A switch has to tell when a cam shaft is at home, and this cam works it through a spring-loaded pawl. x starts at the face against the next cam; angles start at the key and grow the way the shaft turns, −8 to +86 degrees.

- Shaft 9.98 mm; 3 × 3 key from x=2.4 onward, standing 1.2 out.
- A greased gear sits against x=9.2; its grease must stay off the pawl.
- Pawl: tip radius 0.8, x=2–5.4, touching at 103.5 degrees when down and 110 when up. Down at home, up by at least 1 mm from 20 to 86 degrees.
- Switch bracket ends at x=7.5.
- A gear 34.4 across, 27 mm away at 227 degrees, fills x=1.1–6.1.
- Light spring load only. 200 a year.

The pawl must be down at home and up for the rest of the stroke. One lobe does it, from 10 to 89 degrees, with a 12.5 degree ramp at each end. The tip reaches the top at 110 − 89 = 21 degrees and stays there.

The base radius is 9.3 mm and the lobe 10.4, a lift of 1.1 mm. The neighbouring gear comes within 27 − 17.2 = 9.8 mm of the axis. The base clears it by 0.5 mm. The lobe would not, but its ramp gets no further than 187.5 degrees, well short of 227.

At the gear end a 1.2 mm flange, 30.6 mm across, keeps grease off the pawl. It starts 0.5 mm beyond the switch bracket.

With only a light spring on it, the cam needs no hardening. It is milled from 42CrMo4 as sold, at about 30 HRC, and blackened. The keyway is broached right through, so its angle to the shaft is fixed.

CAD program (OpenSCAD, mm):

```openscad
// Home cam. The brief's x is Z here, and the key lies on +X.

$fn = 96;

EPS = 0.01;

EDGE = 0.3;
SMALL_CORNER = 1.6;
SEAT_D = 10;
KEY_B = 3;
KEY_RISE = 1.4;
HOME_CAM_L = 9.2;
FLANGE_T = 1.2;
CAM_BASE_R = 9.3;
CAM_LOBE_R = 10.4;
CAM_RAMP = 12.5;
CAM_NOSE_R = 1;
HOME_LOBE = [10, 89];
FLANGE_R = 15.3;

function polar(radius, angle, centre = [0, 0]) =
    [centre[0] + radius * cos(angle), centre[1] + radius * sin(angle)];

function direction(a, b) = atan2(b[1] - a[1], b[0] - a[0]);

function lean(a, b) = (a[2] - b[2]) / norm([b[0] - a[0], b[1] - a[1]]);

function heading(a, b) = direction(a, b) + asin(max(-1, min(1, lean(a, b))));

// An angle brought into 0 to 360.
function turn(angle) = angle - 360 * floor(angle / 360);

// The arc round circle b, between the straights from a and to c.
function bend(a, b, c) =
    let (
        start = heading(a, b),
        change = heading(b, c) - start,
        sweep = b[2] > 0 ? turn(change) : -turn(-change),
        steps = max(2, ceil($fn * abs(sweep) / 360)),
        first = abs(lean(a, b)) < 1 - 1e-9 ? 0 : 1  // touching circles share a point
    )
    [for (i = [first : steps]) polar(b[2], start - 90 + sweep * i / steps, b)];

// The face inside a band laid anticlockwise round circles [x, y, radius]; a negative radius is a hollow.
module wrapped(circles) {
    n = len(circles);
    polygon([for (i = [0 : n - 1])
        each bend(circles[(i + n - 1) % n], circles[i], circles[(i + 1) % n])]);
}

module hub_keyway() {
    translate([0, -KEY_B / 2])
        square([SEAT_D / 2 + KEY_RISE, KEY_B]);
}

// The shaft's bore with its lead-in.
module seat(d, depth, edge = EDGE) {
    translate([0, 0, -EPS]) {
        cylinder(h = depth + 2 * EPS, d = d);
        cylinder(h = edge + EPS, r1 = d / 2 + edge + EPS, r2 = d / 2);
    }
}

// A switch cam whose lobe runs between two angles.
module cam_face(first, last) {
    foot = CAM_BASE_R + SMALL_CORNER;
    nose = CAM_LOBE_R - CAM_NOSE_R;
    wrapped([
        [0, 0, CAM_BASE_R],
        [each polar(foot, first - CAM_RAMP), -SMALL_CORNER],
        [each polar(nose, first), CAM_NOSE_R],
        [0, 0, CAM_LOBE_R],
        [each polar(nose, last), CAM_NOSE_R],
        [each polar(foot, last + CAM_RAMP), -SMALL_CORNER]
    ]);
}

difference() {
    union() {
        linear_extrude(HOME_CAM_L)
            cam_face(HOME_LOBE[0], HOME_LOBE[1]);
        translate([0, 0, HOME_CAM_L - FLANGE_T])  // keeps the gear's grease off the pawl
            cylinder(h = FLANGE_T, r = FLANGE_R);
    }
    seat(SEAT_D, HOME_CAM_L);
    translate([0, 0, -EPS])
        linear_extrude(HOME_CAM_L + 2 * EPS)
            hub_keyway();
}
```
